- Body of a robot wrist joint, joining a reducer and motor to the next link at its side.
- Datum: crossing of barrel axis z and port axis x.
- Reducer: Ø70, seated at z = −26.5, entering from −z; eight M3 at radius 32.
- Shaft seal and front bearing, both Ø26, from z = −34.7 to −21.
- Stator Ø50, from z = −15 to 1, with its lead toward +y. A Ø68.5 bearing carrier closes its bore at z = 17, on four M3 at radius 31, 22.5° to either side of the x axis.
- Port: the next link's Ø69.92 plug seats at x = 43, 5 mm deep, with ten M3 on Ø60. An Ø75.5 ring bears on the rim. Wires pass through its middle. A radial M2.5 screw at x = 45.5, on the cap's side, locates the plug.
- Output end: a rubber band on Ø73, 5 mm wide, from z = −43.5.
- Cap: on a plane tilted 15°, crossing the axis at z = 35, highest over the port.
- Torque 14 Nm lasting, 34 Nm peak, 70 Nm if forced.
- Splash and dust, IP54.
- 9,000 a year.

At 9,000 a year, with pockets from three sides, this is a pressure die casting in A380. Cores enter from the cap, the output and the port.

The outer wall is 2.7 mm. The stator sits in a 3 mm sleeve, tied to that wall by eight 3 mm ribs, which carry the motor's torque and heat outward. The port is hollowed into two rings of pockets, so no thick lump is left to shrink round the screws. Core faces have about 1° of draft or more.

Only seats, grooves and holes are machined; the seats carry 0.3 mm of stock or more. The Ø70 reducer bore and the Ø26 bore are cut in one clamping, because the gear's two halves must run true to each other. Seal and bearing share the Ø26 bore, with a snap-ring groove between them.

The port widens from Ø74 to Ø76 at its mouth, so the whole face of the Ø75.5 ring has a rim to bear on.

The part in build123d (millimetres):

```python
"""Small housing."""

from math import cos, radians, sin, sqrt, tan
from types import SimpleNamespace
from build123d import *

SHOULDER_OFFSET = 140.5
WRIST_OFFSET = 102.5
PITCH = {2: 0.4, 2.5: 0.45, 3: 0.5, 4: 0.7, 6: 1, 8: 1.25, 10: 1.5}
BEARING_PRESS = 0.01
PRESS = 0.03
LEAD = 0.4
STOCK = 0.5
DRAFT = 1.5
LARGE = SimpleNamespace(
    name="Large", barrel_d=121, port_d=117, mouth_d=119, blend=5, rim=70, span=SHOULDER_OFFSET,
    nose=-60.5, cuff=30, ring_d=118, band=4.5, seam=44.5, slant=17, top=81, bead=9, cap_wall=2.4, cap_roof=3.4,
    recess=6, pilot_d=110, lip_d=115, coupling_r=48.5, coupling_places=16, twist=10, locator=3, locator_length=10,
    flange=7, bolt=4, bolt_length=16, port_bolt_length=14, washer=(9, 0.8),  # at 3 Nm a screw, friction holds 380 Nm
    wall=3.2, web=5, sleeve=3.5, ribs=12, port_rib=4, port_rings=(15, 17.5, 40, 43, 54), window=(15, 28),
    gear_d=110, gear_seat=-31.5, brim=3.5, roller_width=24, spline_d=85, teeth=8, spline_pilot_d=64, flex_d=63, brim_seal_d=93,
    gear_bolt_r=51, gear_bolt_length=35, output_bolt_r=38.5, output_bolts=16, output_bolt_length=20,
    cam_web=4, cam_pilot=5, cam_screw=(2.5, 8), cam_screws=6, cam_seal=(28, 35, 4),
    stator_d=85, stator_bore=52, stack=(-17, 9), end_turns=6, rotor_seat_d=28, shaft_bore=16,
    bearing="6805", journal_d=25, bearing_d=37, bearing_width=7, inner_ring_d=28.8, front_seat=-32, stop_ring=(38, 1.5), shim=(30, 36.8), preload=100,
    tube_d=14, tube_bore=9, tube_hub_d=30, tube_neck=(15, 13), way_d=8, neck_d=15, bundle_d=3.5,
    tail=SimpleNamespace(bearing="6701", journal_d=12, bearing_d=18, bearing_width=4, inner_ring_d=13.9), boss_d=26,
    hub_d=30, hub_clip=(28.6, 1.5), lining=(31, 45), star_thick=1.5,
    disc=(45, 30.5, 0.5, 0.95), disc_travel=0.6,  # 125 N on two linings of friction 0.35 hold 170 Nm at the joint; forced against the gear's losses it slips at 245
    deck=36, plate=6, spigot=4, carrier_d=112, carrier_screws=(75, 165, 195, 285), carrier_screw_length=12,
    pin_r=33, pin_d=6, solenoid=(16, 16, 10), encoder_d=40, spacer_r=37,
    standoff_r=51.5, standoffs=(45, 135, 225, 315), standoff_length=40, board_d=108,
    terminal_room=19, terminal_r=36, motor_plug_room=20, motor_notch=5, encoder_sockets=(120, 240),
    loop=(270, 22, 15.5), bus_wire="AWG18", bus_amps=8, motor_wire="AWG16", motor_amps=14,
    rated=130, peak=204, speed=223,
)
SMALL = SimpleNamespace(
    name="Small", barrel_d=76, port_d=74, mouth_d=76, blend=4, rim=48, span=WRIST_OFFSET,
    nose=-43.5, cuff=20, ring_d=75.5, band=5, seam=32.5, slant=15, top=62, bead=5, cap_wall=2, cap_roof=2.8,
    recess=5, pilot_d=70, lip_d=73, coupling_r=30, coupling_places=12, twist=12, locator=2.5, locator_length=8,
    flange=6.5, bolt=3, bolt_length=14, port_bolt_length=14, washer=(7, 0.6),  # at 1.3 Nm a screw, friction holds 97 Nm
    wall=2.7, web=4, sleeve=3, ribs=8, port_rib=5.5, port_rings=(10, 12, 23, 25, 34), window=(11, 22),
    gear_d=70, gear_seat=-26.5, brim=2.5, roller_width=14, spline_d=50, teeth=6.5, spline_pilot_d=36, flex_d=35.5, brim_seal_d=54,
    gear_bolt_r=32, gear_bolt_length=22, output_bolt_r=22, output_bolts=8, output_bolt_length=18,
    cam_web=3, cam_pilot=4, cam_screw=(2, 6), cam_screws=4, cam_seal=(20, 26, 4),
    stator_d=50, stator_bore=31, stack=(-15, 1), end_turns=4, rotor_seat_d=19, shaft_bore=10,
    bearing="6803", journal_d=17, bearing_d=26, bearing_width=5, inner_ring_d=19.9, front_seat=-26, stop_ring=(26.8, 1.2), shim=(20, 25.8), preload=60,
    tube_d=9, tube_bore=6.2, tube_hub_d=26, tube_neck=(12, 7.5), way_d=6.2, neck_d=13, bundle_d=2.8,
    tail=SimpleNamespace(bearing="MR148", journal_d=8, bearing_d=14, bearing_width=4, inner_ring_d=9.9), boss_d=18,
    hub_d=22, hub_clip=(21, 1.2), lining=(23, 31), star_thick=1,
    disc=(31, 22.4, 0.3, 0.6), disc_travel=0.4,  # 42 N hold 41 Nm at the joint; forced, it slips at 61
    deck=22, plate=5, spigot=3, carrier_d=68.5, carrier_screws=(22.5, 157.5, 202.5, 337.5), carrier_screw_length=10,
    pin_r=20.5, pin_d=3, solenoid=(11, 14, 6), encoder_d=26, spacer_r=21,
    standoff_r=30.5, standoffs=(60, 180, 300), standoff_length=35, board_d=66,
    terminal_room=13.5, terminal_r=23, motor_plug_room=10, motor_notch=2, encoder_sockets=(136, 256),
    loop=(240, 14, 11.5), bus_wire="AWG22", bus_amps=4, motor_wire="AWG22", motor_amps=3,
    rated=14, peak=34, speed=237,
)
LIP_LAP = 1
CUFF_STEP, LOCATOR_FLAT = 1, 0.3
RIM_BEAD = (0.5, 4)  # proud of the barrel, and high
RIB, CARRIER_BOLT = 3, 3
THROUGH_DEPTH = 12  # of the large port's two through holes, under its seat
SKIRT = 2.5
SHAFT_SEAL = 5
ROTOR_SPRING, TAIL_SPRING, SPRING_SHIM = (2, 0.4), (0.8, 0.2), 0.5  # the wave springs' room and strip
BEARING_PLATE = 1.5
BEARING_PROUD = 0.2
HUB_STEP = 0.5
END_STEP = 0.1
LINING = 1
BRAKE_FLANGE = 1.2
BRAKE_GAP = 0.8
SPACER_LENGTH = 18
RING_HEIGHT = 4
RING_DRAW = 0.4
RING_HUB = 3.5
MOTOR_RING = 2
OUTPUT_RING = 7
TAIL_SEAT = OUTPUT_RING + RING_HEIGHT + RING_HUB
BRIDGE_WALL = 3
MOTOR_LEAD = 90
READER = (8, 18, 3)
READER_GAP = 0.5
for size in (LARGE, SMALL):
    size.seat = size.rim - size.recess  # barrel axis to the port's seat
    size.face = size.seat - size.span  # z of the output flange's face
    size.lip = size.nose - size.band - LIP_LAP
    size.washer_seat = size.flange - size.washer[1]
    size.keyhole_d = size.washer[0] + 0.6
    size.roller_face = size.gear_seat - size.brim - size.roller_width
    size.spline_face = size.face + size.flange
    size.cam_face = size.roller_face - size.teeth
    size.shaft_end = size.cam_face + size.cam_web
    size.shaft_top = size.deck + MOTOR_RING - RING_DRAW
    size.end_d = size.journal_d - END_STEP  # the lip seal's track, within h11 of DIN 3760
    size.hub_seat_d = size.journal_d + HUB_STEP
    size.end_screw_r = (size.end_d + size.shaft_bore) / 4
    size.stop_face = size.front_seat - ROTOR_SPRING[0] - SPRING_SHIM
    size.seal_seat = size.stop_face - size.stop_ring[1] - SHAFT_SEAL
    size.hub_end = size.seal_seat - 0.5
    size.sleeve_top = size.deck - size.plate
    size.rear_seat = size.sleeve_top - size.spigot - BEARING_PROUD
    size.plate_face = size.rear_seat - BEARING_PLATE
    size.plate_screw_r = size.bearing_d / 2 + 2.5
    size.ledge_d = size.bearing_d - 3  # what bears on an outer ring ends here
    size.rotor = (size.stack[0] - 1, size.stack[1] + 1)
    size.board = size.deck + BRIDGE_WALL + SPACER_LENGTH
    size.carrier_screw_r = size.gear_bolt_r - 1
    size.channel_r = (size.stator_d / 2 + size.sleeve + size.barrel_d / 2 - size.wall) / 2
    size.post_r = size.stator_d / 2 - 2.5
    size.hub_screw_r = size.tube_hub_d / 2 - 3.7
    size.deck_spigot_d = size.encoder_d + 2 * READER_GAP
    size.reader_r = (size.deck_spigot_d + READER[0]) / 2
    size.bush_length = size.tail.journal_d / 2
    size.tail_floor = TAIL_SEAT + size.tail.bearing_width + TAIL_SPRING[0]
    size.bridge_top = size.tail_floor + size.bush_length
    size.hub_height = size.cam_face - 0.5 - size.face
    size.seal_floor = size.hub_height - size.cam_seal[2]
    size.locator_seat = size.port_d / 2 - LOCATOR_FLAT  # on sockets in other parts
    size.mouth_seat = size.mouth_d / 2 - LOCATOR_FLAT  # on a housing
    size.counterbore = (1.5 * size.bolt + 1.5, size.bolt + 0.5)
    size.ground_d = size.journal_d + BEARING_PRESS
    size.tube_seat_d = size.tail.journal_d + BEARING_PRESS / 2
    size.bush_seat_d = size.tube_seat_d - PRESS
    size.flats = size.hub_d - 2
    size.brake_face = size.plate_face - BRAKE_GAP - BRAKE_FLANGE
    size.star = size.brake_face - LINING - size.star_thick
    size.brake_plate = size.star - LINING - size.star_thick
    size.clip_seat = size.brake_plate - size.disc[2] - size.disc[3] + size.disc_travel
    size.star_bore = size.hub_d + 0.3
UP, DOWN = (Align.CENTER, Align.CENTER, Align.MIN), (Align.CENTER, Align.CENTER, Align.MAX)


def polar(r, angles, z=0):
    return [(r * cos(radians(a)), r * sin(radians(a)), z) for a in angles]


def spaced(count):
    """Angles of an even pattern that leaves the x axis free."""
    return [(k + 0.5) * 360 / count for k in range(count)]


def coupling_angles(s):
    """Two places of the circle stay empty: at the wire window and opposite it."""
    return [k * 360 / s.coupling_places for k in range(s.coupling_places) if k % (s.coupling_places // 2)]


def half_section(points):
    """The (r, z) outline of a round piece, ready to revolve."""
    with BuildSketch(Plane.XZ) as section:
        Polygon(*points, align=None)
    return section.sketch


def ring_outline(bore, d, z0, z1, lead=0):
    if not lead:
        return [(bore / 2, z0), (d / 2, z0), (d / 2, z1), (bore / 2, z1)]
    return [(bore / 2 + lead, z0), (d / 2 - lead, z0), (d / 2, z0 + lead), (d / 2, z1 - lead), (d / 2 - lead, z1),
            (bore / 2 + lead, z1), (bore / 2, z1 - lead), (bore / 2, z0 + lead)]


def ring(bore, d, z0, z1, lead=0, mode=Mode.ADD):
    revolve(half_section(ring_outline(bore, d, z0, z1, lead)), Axis.Z, mode=mode)


def hole(d, depth):
    Cylinder(d / 2, depth, align=DOWN, mode=Mode.SUBTRACT)


def tapped(d, depth):
    """A blind thread, with the tap drill two pitches deeper."""
    hole(d, depth)
    hole(d - PITCH[d], depth + 2 * PITCH[d])


def thread_depth(d, engaged):
    return engaged + 2 * PITCH[d]


def pocket_between_ribs(r0, r1, angle, rib, corner):
    """One pocket of a ribbed ring, centred on +x."""
    with BuildSketch() as pocket:
        Circle(r1)
        Circle(r0, mode=Mode.SUBTRACT)
        apex, flare = rib / 2 / sin(radians(angle / 2)), 2 * r1 * tan(radians(angle / 2))
        Polygon((-apex, 0), (-apex - 2 * r1, flare), (-apex - 2 * r1, -flare), align=None, mode=Mode.INTERSECT)
        fillet(pocket.vertices(), corner)
    return pocket.sketch.rotate(Axis.Z, 180)


def window(length, width, corner=0):
    with BuildSketch() as outline:
        Rectangle(length, width)
        if corner:
            fillet(outline.vertices(), corner)
    return outline.sketch


def oval(width, length):
    """A slot from the origin along +x."""
    with BuildSketch() as outline:
        with Locations((length / 2, 0)):
            SlotCenterToCenter(length, width)
    return outline.sketch


def core(outline, depth, taper):
    """The drafted steel that sinks an outline below z = 0."""
    with BuildPart() as part:
        extrude(outline, depth, taper=taper)
    return part.part.rotate(Axis.X, 180)


def port_thread(s, screw_length):
    """The screw's reach past the plug's flange, here 2.5 diameters, and two pitches more."""
    return thread_depth(s.bolt, screw_length - s.flange)


def machine_port(s, seat, thread, flat=None):
    """The socket of a coupling: pilot recess, screw circle and the locating screw's hole, in a flat that runs out at the rim."""
    r, plane = s.pilot_d / 2, Plane(seat)
    outline = [(0, 0), (r, 0), (r, s.recess - LEAD), (r + LEAD, s.recess), (r + 8, s.recess), (r + 8, s.recess + 4), (0, s.recess + 4)]
    revolve(seat * half_section(outline), Axis(plane.origin, plane.z_dir), mode=Mode.SUBTRACT)
    with Locations(seat), Locations(*polar(s.coupling_r, coupling_angles(s))):
        tapped(s.bolt, thread)
    with Locations(seat * locator_place(s, flat)):
        hole(s.locator + 0.1, s.mouth_d / 2 - r + 1)
    extrude(seat * locator_place(s, flat) * Rot(0, 0, 180) * oval(2 * s.locator, s.recess), 3, mode=Mode.SUBTRACT)


def locator_place(s, flat=None):
    """Under the head of the radial locating screw, from the coupling's seat."""
    return Pos(flat or s.locator_seat, 0, s.recess / 2) * Rot(0, 90, 0)


def port_seat(s):
    """The port's seat: z out of the port, x toward the cap."""
    return Plane((s.seat, 0, 0), x_dir=(0, 0, 1), z_dir=(1, 0, 0)).location


def seam_plane(s, lift=0):
    """The slanted edge of the cap, highest over the port."""
    return Plane(Pos(0, 0, s.seam + lift) * Rot(0, -s.slant, 0))


def seam_oval(s, r, lift):
    with BuildSketch(seam_plane(s, lift)) as oval:
        Ellipse(r / cos(radians(s.slant)), r)
    return oval.sketch


def housing_skin(s):
    """The outside as cast: barrel, bead at the rim, arched cuff at the output, and the blended port, which widens to bear the whole face of a sliding ring."""
    r, root = s.barrel_d / 2, s.nose - STOCK
    arch = (r**2 + (s.cuff - 3) ** 2) / (2 * (s.cuff - 3))
    with BuildPart() as cuff:
        revolve(half_section([(0, root - 2), (r + 0.3, root - 2), (r + CUFF_STEP, root + s.cuff + 6), (0, root + s.cuff + 6)]), Axis.Z)
        with BuildSketch(Plane.XY.offset(s.nose + s.cuff - arch)) as flank:
            Polygon((0, -r - 2), (arch, -r - 2), (arch + 4, 0), (arch, r + 2), (0, r + 2), align=None)
        revolve(flank.sketch, Axis((0, 0, s.nose + s.cuff - arch), (0, 1, 0)), mode=Mode.INTERSECT)
    with BuildPart() as skin:
        Cylinder(r, 4 * r, rotation=(0, 0, 180))
        with Locations(port_seat(s) * Pos(0, 0, -s.seat)):
            Cone(s.port_d / 2, s.mouth_d / 2, s.rim + STOCK, align=UP)
        for plane in (Plane.XY, Plane.XZ):
            split(bisect_by=plane)
        fillet(skin.edges().filter_by(GeomType.BSPLINE), s.blend)
        for plane in (Plane.XY, Plane.XZ):
            mirror(about=plane)
        add(cuff.part)
        loft([seam_oval(s, r - 0.2, SKIRT - RIM_BEAD[1]), seam_oval(s, r + RIM_BEAD[0], 0.5), seam_oval(s, r + RIM_BEAD[0], SKIRT + 1)], ruled=True)
        split(bisect_by=seam_plane(s, SKIRT), keep=Keep.BOTTOM)
        lip = s.lip_d / 2 + STOCK
        revolve(half_section([(0, -3 * r), (r + 8, -3 * r), (r + 8, root + 0.3), (lip, root - 0.5), (lip, s.lip - STOCK), (0, s.lip - STOCK)]), Axis.Z, mode=Mode.SUBTRACT)
    return skin.part


def motor_room(s):
    """What the core from the cap's side leaves free: the stator sleeve's bore, the pockets round it and the notch of the motor lead."""
    r, top, floor = s.barrel_d / 2 - s.wall, s.sleeve_top + STOCK, s.gear_seat + s.web
    bore, seat = s.stator_d / 2 - 0.3, s.bearing_d / 2 - 0.3
    ledge, hub = s.stack[0] + STOCK, s.front_seat + s.bearing_width
    lean = tan(radians(1))
    inside, foot = r - (s.seam - top) * lean, bore - (top - ledge) * lean
    with BuildPart() as room:
        revolve(half_section([
            (0, s.hub_end - 1), (seat - 0.4, s.hub_end - 1), (seat, hub),
            (seat + 4, hub), (seat + 5, floor), (foot - 1.5, floor), (foot - 0.5, floor + 1), (foot - 0.3, ledge), (foot, ledge),
            (bore, top), (inside, top), (r + (s.top - s.seam) * lean, s.top), (0, s.top)]), Axis.Z)
        with Locations((0, 0, top + 1)):
            with PolarLocations(0, s.ribs):
                add(core(pocket_between_ribs(s.stator_d / 2 + s.sleeve, inside - 0.1, 360 / s.ribs, RIB, 2.5), top + 1 - floor, 1))
            with PolarLocations(bore + s.sleeve / 2, 1, MOTOR_LEAD):
                add(core(window(s.sleeve + 6, s.window[0]), top + 2 - s.stack[1], 2))
        with Locations(*polar(s.carrier_screw_r, s.carrier_screws, top)):  # screw bosses on the ribs
            Cone(CARRIER_BOLT + 0.9, CARRIER_BOLT + 0.2, top - floor + 1, align=DOWN, mode=Mode.SUBTRACT)
        with Locations(*polar(s.gear_bolt_r, spaced(s.ribs), floor - 1)):
            Cone(s.bolt + 0.3, s.bolt, 2 * s.bolt + 1, align=UP, mode=Mode.SUBTRACT)
    return room.part


def gear_room(s):
    """What the core from the output's side leaves free."""
    r, floor, hub = s.gear_d / 2 - STOCK, s.gear_seat - STOCK, s.bearing_d / 2 + 3
    with BuildPart() as room:
        revolve(half_section([
            (0, s.lip - 2), (r, s.lip - 2), (r - (floor - s.lip + 2) * tan(radians(1)), floor), (r - 8, floor), (r - 9, floor + 1),
            (hub + 0.5, floor + 1), (hub, s.hub_end), (0, s.hub_end)]), Axis.Z)
    return room.part


def port_room(s):
    """What the core in the port leaves free: two rings of pockets between ribs, and the wire window."""
    middle, inner0, inner1, outer0, outer1 = s.port_rings
    step, mouth = 360 / s.coupling_places, port_seat(s) * Pos(0, 0, STOCK + 1)
    depth = lambda y: s.seat - sqrt((s.barrel_d / 2) ** 2 - y**2) + 3
    with BuildPart() as room:
        with Locations(mouth):
            with Locations(*[Rot(0, 0, a) for a in spaced(s.coupling_places)[1:-1]]):
                add(core(pocket_between_ribs(inner0, inner1, step, inner0 - middle, 1.5), depth(inner1), 2))
            with Locations(*[Rot(0, 0, a) for a in spaced(s.coupling_places)]):
                add(core(pocket_between_ribs(outer0, outer1, step, s.port_rib, 2.5), depth(outer1), DRAFT))
            if s is LARGE:
                with Locations(*polar(s.coupling_r, coupling_angles(s))):
                    Cone(s.bolt + 0.4, s.bolt - 0.2, depth(outer1) + 1, align=DOWN, mode=Mode.SUBTRACT)
            Cone(middle - 0.5, middle, depth(middle), align=DOWN)
        Cylinder(s.barrel_d / 2, 2 * s.barrel_d, rotation=(0, 0, 180), mode=Mode.SUBTRACT)
        with Locations(mouth * Pos(s.window[1] / 2 - 3, 0)):
            add(core(window(s.window[1] + 6, s.window[0], 4), s.seat + 1 - s.channel_r, 2))
        with Locations(port_seat(s) * Pos(0, 0, STOCK)):
            Cone(s.pilot_d / 2 - STOCK - 0.3, s.pilot_d / 2 - STOCK, s.recess + 1, align=UP)
    return room.part


def housing_casting(s):
    with BuildPart() as casting:
        add(housing_skin(s))
        for room in (motor_room, gear_room, port_room):
            add(room(s), mode=Mode.SUBTRACT)
    return casting.part


def stop_groove(s):
    """For the snap ring that backs the front bearing's spring on one side and stops the seal on the other: diameter, from, to."""
    return s.stop_ring[0], s.stop_face - s.stop_ring[1], s.stop_face + 0.1


def through_holes(s):
    """From the port's seat: the two screw holes nearest the cap."""
    first, *_, last = coupling_angles(s)
    return polar(s.coupling_r, (first, last))


LARGE.runs = dict(motor=70, thermistor=70, brake=36, encoder=37, tube_power=50, tube_can=80, tied_power=28, tied_can=36)
SMALL.runs = dict(motor=55, thermistor=65, brake=32, encoder=30, tube_power=28, tube_can=45, port_power=35, port_can=51, tied_power=22, tied_can=39)
s = SMALL

gear, stator, seat, hub = s.gear_d / 2, s.stator_d / 2, s.bearing_d / 2, s.front_seat + s.bearing_width
with BuildPart() as part:
    add(housing_casting(s))
    # Reducer bore, and the lip that carries band and sliding ring
    revolve(half_section([
        (gear - 12, s.lip - 2), (gear + 15, s.lip - 2), (gear + 15, s.nose), (s.lip_d / 2, s.nose), (s.lip_d / 2, s.lip),
        (gear + LEAD, s.lip), (gear, s.lip + LEAD), (gear, s.gear_seat), (gear - 12, s.gear_seat)]), Axis.Z, mode=Mode.SUBTRACT)
    with Locations(Plane.XY.offset(s.gear_seat).reverse()), Locations(*polar(s.gear_bolt_r, spaced(s.ribs))):
        tapped(s.bolt, thread_depth(s.bolt, s.gear_bolt_length - s.brim - s.roller_width))
    # One bore for seal and front bearing, and the seats of stator and carrier
    revolve(half_section([
        (0, s.hub_end - LEAD), (seat + 2 * LEAD, s.hub_end - LEAD), (seat, s.hub_end + LEAD),
        (seat, hub - LEAD), (seat + 2 * LEAD, hub + LEAD), (seat + 2 * LEAD, s.stack[0]), (stator, s.stack[0]),
        (stator, s.sleeve_top - LEAD), (stator + LEAD, s.sleeve_top),
        (s.carrier_d / 2 + 0.3, s.sleeve_top), (s.carrier_d / 2 + 0.3, s.sleeve_top + 2), (0, s.sleeve_top + 2)]), Axis.Z, mode=Mode.SUBTRACT)
    ring(s.journal_d, *stop_groove(s), mode=Mode.SUBTRACT)
    with Locations(*polar(s.carrier_screw_r, s.carrier_screws, s.sleeve_top)):
        tapped(CARRIER_BOLT, thread_depth(CARRIER_BOLT, s.carrier_screw_length - s.plate))
    machine_port(s, port_seat(s), port_thread(s, s.port_bolt_length), s.mouth_seat)
    if s is LARGE:  # two of the port's holes reach the barrel's inside, and are drilled clean through
        with Locations(port_seat(s)), Locations(*through_holes(s)):
            hole(s.bolt - PITCH[s.bolt], THROUGH_DEPTH)

result = part.part
```
